Rain must not get past the front window of an outdoor stage light (IP65). The window is a toughened glass disc, 196 mm across and 4 mm thick. Its rear face is our zero.

Behind it, at -1.5 mm, is the end of the housing's wall, a ring from 95.5 to 98.5 mm in radius. In front, at 5.5 mm, is the cover's lip, from 90 to 99.9 mm in radius. Round the edge, the cover's bore has a radius of 99.9 mm at the lip, widening to 100.2 mm at zero. Metal stops set all these gaps when the cover is screwed down. The seal must also keep the glass off the metal everywhere and stay out of the 180 mm opening. It sees sun, frost and the lamp's heat. The fitter should be able to handle glass and seal as one piece. 3,000 a year.

One U-shaped ring round the glass edge seals, cushions and centres it, and it travels with the glass to assembly. Silicone takes the sun, frost and heat. It is compression moulded, and the ring is stretched off its core.

Both lips are 1.9 mm thick for gaps of 1.5 mm, a nominal squeeze of 21%. The web round the edge is 2.1 mm thick. The gap there is 1.9 mm at the cover's lip, so the glass is held centrally. The lips reach in to a radius of 91 mm, 1 mm short of the opening. That gives 7 mm of grip on the glass and covers the whole width of the housing's wall.

The squeeze won't be even. The wall behind is only 3 mm wide and bites deeper than the nominal figure, while the broad lip in front presses less. The tight side is the one that seals the chamber, so I accept this; a spray test has to confirm it.

CAD program (FreeCAD, mm):

```python
"""Window seal."""

import FreeCAD as App
import Part
from FreeCAD import Vector

GLASS_D = 196
GLASS_T = 4
SEAL_LIP, SEAL_WEB, SEAL_R = 1.9, 2.1, 91

edge, top = GLASS_D / 2, GLASS_T + SEAL_LIP
height = top + SEAL_LIP
base = Vector(0, 0, -SEAL_LIP)

seal = Part.makeCylinder(edge + SEAL_WEB, height, base)
rims = [e for e in seal.Edges if isinstance(e.Curve, Part.Circle)]
seal = seal.makeFillet(0.5, rims)
seal = seal.cut(Part.makeCylinder(SEAL_R, height, base))
seal = seal.cut(Part.makeCylinder(edge, GLASS_T))

result = seal
Part.show(result)
```
